The torch on a welding robot is held by a cast collar, bolted to a metal bracket. Should the torch's own insulation fail, welding current must still not reach the arm. This part separates the collar from the bracket.

Heights are from the collar's top, down negative; widths are from its centre line.
- The collar's milled face is up to 32 mm wide and runs from -76 to -18 mm.
- The bracket's face is 28 mm wide and runs past both ends.
- Two M6 screws at -33 and -63 mm go through the bracket and thread into the collar. In the bracket they run in insulating sleeves, 8 mm outside, whose ends should rest on this part.
- The screws clamp with about 9 kN each.
- About 100 V; warmth and spatter from the arc.
- The collar's face can be milled to suit the thickness.
- 400 a year.

This piece has to insulate and also stay hard under clamped screws, near a hot torch. Phenolic laminate does both; a soft thermoplastic would creep, and the screws would loosen. On the 28 mm bracket about 1,520 mm² bear, so two screws press with 18,000 / 1,520 = 12 MPa, which is little for laminate.

It is 3 mm thick, 32 mm wide and 58 mm long, so it covers the collar's whole face and stands 2 mm out on each side of the bracket. Spatter could still bridge that edge, so it has to be kept clean.

The two holes are 6.6 mm: wide enough for the screws but smaller than the 8 mm sleeves. Each sleeve therefore ends against laminate, with no bare gap beside the screw. A flat outline with two holes is quick to mill and drill from sheet. It must not be cut by laser: that chars the laminate, and char conducts, so the 3 mm edge itself could lead current from the collar to the bracket.

CAD program (CadQuery, mm):

```python
"""Holder insulator."""

import cadquery as cq

CLEAR = {2.5: 2.9, 3: 3.4, 4: 4.5, 5: 5.5, 6: 6.6, 8: 9, 10: 11, 12: 13.5, 16: 18}
HOLDER_BACK = 45
HOLDER_FACE = HOLDER_BACK - 3
HOLDER_SCREWS = [(0, -33), (0, -63)]

thickness = HOLDER_BACK - HOLDER_FACE

result = (
    cq.Workplane("XY")
    .center(0, -47)
    .rect(32, 58)
    .extrude(thickness)
    .edges("|Z")
    .fillet(1)
    .cut(cq.Workplane("XY").pushPoints(HOLDER_SCREWS).circle(CLEAR[6] / 2).extrude(thickness))
)
```
